The welding wire's spool turns on a level axle, and a coil spring presses on it so that it doesn't run on. We need the piece that closes the axle's end and holds that spring.

Measured from the axle's end face: the face is 46 across, with an M10 thread in its middle. The spring is 57 outside and 51 inside, and ends level with the face. It pushes with 36 N; when the robot swings round at full speed the spool adds to it, up to about 50 N. A clear cover leaves 32 mm ahead of the face over a diameter of 160, screw head included. The operator takes the piece off at every spool change, in gloves, in a dusty shop. 400 a year.

Strength hardly matters at 50 N; handling does. A plain disc turned from 6061 bar and anodised black is light and doesn't rust.

It is 84 across, so 13.5 mm stands out beyond the spring all round. That is enough rim to hold in a glove while the screw goes in against 36 N. Both edges have a 2 mm chamfer, since it is handled so often.

The disc is 12 thick. With the 10 mm head of an M10 socket screw it takes 22 of the 32 mm under the cover. The hole is 11, a clearance fit, and the inner face bears on the axle's end, so the screw can be pulled tight without squeezing the spring any further.

CAD program (build123d, mm):

```python
"""Spool cap."""

import math
from build123d import *

LEAD_IN = 0.5
CLEARANCE = {3: 3.4, 4: 4.5, 5: 5.5, 6: 6.6, 8: 9, 10: 11, 12: 13.5, 16: 18}


def way(side):
    return Vector([float(side[0] + "1") * (side[1] == axis) for axis in "XYZ"])


def spot(side, level, point=(0, 0)):
    place = list(point[:2])
    place.insert("XYZ".index(side[-1]), level)
    return Vector(place)


def on(side, level, point=(0, 0), turn=0):
    """The place of a piece whose Z looks toward that side."""
    return Plane(spot(side, level, point), x_dir=(0, 1, 0) if side[1] == "X" else (1, 0, 0), z_dir=way(side)).location * Rot(0, 0, turn)


def wire(axis, level, corners):
    """A closed outline through corners (u, v), or (u, v, radius) where they are round."""
    points, turns = [spot(axis, level, c) for c in corners], []
    for k, corner in enumerate(corners):
        at, r = points[k], corner[2] if len(corner) > 2 else 0
        back, ahead = (points[k - 1] - at).normalized(), (points[(k + 1) % len(points)] - at).normalized()
        half = math.radians(back.get_angle(ahead)) / 2
        turns.append((at + back * (r / math.tan(half)), at + (back + ahead).normalized() * (r / math.sin(half) - r), at + ahead * (r / math.tan(half))) if r else (at, None, at))
    arcs = []
    for turn in turns:  # corners that carry on one circle make one arc
        if arcs and arcs[-1][1] is not None and turn[1] is not None and (arcs[-1][2] - turn[0]).length < 1e-6 and same_circle(arcs[-1], turn):
            arcs[-1] = (arcs[-1][0], turn[0], turn[2])
        else:
            arcs.append(turn)
    edges = []
    for (start, middle, end), following in zip(arcs, arcs[1:] + arcs[:1]):
        if middle is not None:
            edges.append(Edge.make_three_point_arc(start, middle, end))
        if (following[0] - end).length > 1e-6:
            edges.append(Edge.make_line(end, following[0]))
    return Wire(edges)


def same_circle(a, b):
    return (Edge.make_three_point_arc(*a).arc_center - Edge.make_three_point_arc(*b).arc_center).length < 1e-4


def turned(axis, centre, profile):
    """A profile of (radius, level) or (radius, level, corner) revolved about an axis through centre."""
    flat = Face(wire("Y", 0, profile))
    return Solid.revolve(flat, 360, Axis.Z).transform_shape(Matrix(on("+" + axis, 0, centre).wrapped.Transformation()))


def tube_of(outside, inside):
    return turned("Z", (0, 0), [(d / 2, z) for d, z in outside + inside[::-1]])


def chamfered(d, start, end, by=LEAD_IN):
    """A plain outside from start to end; a negative chamfer makes it a bore."""
    return [(d - 2 * by, start), (d, start + abs(by)), (d, end - abs(by)), (d - 2 * by, end)]


SPOOL_NUT = (chamfered(84, 0, 12, 2), [(CLEARANCE[10], 0), (CLEARANCE[10], 12)])

with BuildPart() as cap:
    add(tube_of(*SPOOL_NUT))

result = cap.part
```
